The rear bearing of a grinding spindle must slide lengthwise as the shaft warms, inside an aluminium carrier. This part is the seat it slides in.

- Carrier bore: 32 mm across and 11.5 mm deep, closed by a shoulder. y counts from that shoulder.
- Carrier outside: 36 mm across, with a 56 mm flange from y 9 to the bore's mouth, pierced by three windows. Behind the shoulder the carrier is nearly solid.
- Bearing: 28 mm outside, 8 mm wide, from y 2 to y 10. A wave spring, 27.4 mm across, fills the space behind it and pushes it forward.
- Radial load on the bearing: 370 N, at up to 16,000 rpm.
- It must stay fixed in the carrier from 20 to 86 °C, and the bearing must stay free to slide.
- 300 needed a year.

Running straight in aluminium, the bearing would fret the soft bore, and the bore would outgrow it by about 0.02 mm at 86 °C. A steel liner expands with the bearing and gives it a hard surface. It is turned from heat-treated 42CrMo4 bar and ground.

The outside is 32.07 mm, so it presses in 0.07 mm tight. Heating by 66 K opens the carrier by about 0.025 mm more than the liner, which leaves about 0.045 mm of grip.

Pressing squeezes the bore. It is therefore ground to 28.03 mm and, at mid-length, keeps about half of that 0.03 mm as sliding play. The wall comes to 2 mm.

Near the shoulder and under the flange the carrier gives less, and the squeeze can use up the whole 0.03 mm: in a full 56 mm ring it would be 0.037 mm. With that alone, the bearing could stick near either end. Once the liner is pressed in, its bore is therefore ground again in the carrier, to 28.015 mm wherever it is tighter. The wheel stops 1 mm short of the shoulder, which is enough, as the bearing begins at y 2. A 28 mm bearing then has at least 0.015 mm of play over its whole width, and heat only adds to it, because the carrier's squeeze eases.

At 11 mm long, it holds spring and bearing with 1 mm over, and ends 0.5 mm inside the carrier's bore. Both ends have 0.3 mm chamfers to lead the parts in.

The part in build123d (millimetres):

```python
"""Bearing liner."""

from math import cos, radians, sin
from build123d import *

EDGE = 0.3  # broken edges
DISC_D = 125
AXIS_Z = DISC_D / 2
REAR_D = 28
LINER_D, LINER_L, LINER_PRESS = 32, 11, 0.07
LINER_PLAY = 0.03  # once fitted, about half of it is left at mid-length; tighter places are then ground to match
LOOP_R = {"U": 17.5, "V": 15.5, "W": 13.5, "PE": 19, "T1": 22.5, "T2": 24}


def polar(radius, angle, y=0):
    return (radius * cos(radians(angle)), y, radius * sin(radians(angle)))


class Turned:
    """A half section. Outside and bore run from rear to front as (diameter, station) or (diameter, station, chamfer).
    The piece's origin is the middle of its rear face."""

    def __init__(self, outside, bore=None):
        self.start, self.end = outside[0][1], outside[-1][1]
        loop = outside + (bore or [(0, self.start), (0, self.end)])[::-1]
        corners = [self.corner(loop[k - 1], point, loop[(k + 1) % len(loop)]) for k, point in enumerate(loop)]
        self.outside = sum(corners[:len(outside)], [])
        self.bore = sum(corners[len(outside):], [])[::-1]

    @staticmethod
    def corner(before, point, after):
        if len(point) == 2:
            return [point]
        here = Vector(point[0] / 2, point[1])
        ends = [here + (Vector(p[0] / 2, p[1]) - here).normalized() * point[2] for p in (before, after)]
        return [(2 * p.X, p.Y) for p in ends]

    def sketch(self):
        return half_section([(d, y - self.start) for d, y in self.outside + self.bore[::-1]])


def bush(outside, bore, length, edge=EDGE):
    return Turned([(outside, 0, edge), (outside, length, edge)], [(bore, 0, edge), (bore, length, edge)])


LINER = bush(LINER_D + LINER_PRESS, REAR_D + LINER_PLAY, LINER_L)


def half_section(points, plane=Plane.XY):
    with BuildSketch(plane) as section:
        with BuildLine():
            Polyline([(d / 2, y) for d, y in points], close=True)
        make_face()
    return section.sketch


def station(y):
    """Places a piece that is built along Y."""
    return Pos(0, y, AXIS_Z)


def waypoint(place, point, way):
    here = (place * Pos(*point)).position
    return ["frame", list(here), list((place * Pos(*point) * Pos(*way)).position - here)]


def loop(name, y, angles):
    turn = 90 if angles[-1] > angles[0] else -90
    return [waypoint(station(y), polar(LOOP_R[name], angle), polar(1, angle + turn)) for angle in angles]


section = LINER

with BuildPart() as piece:
    revolve(section.sketch(), Axis.Y)

result = piece.part
```
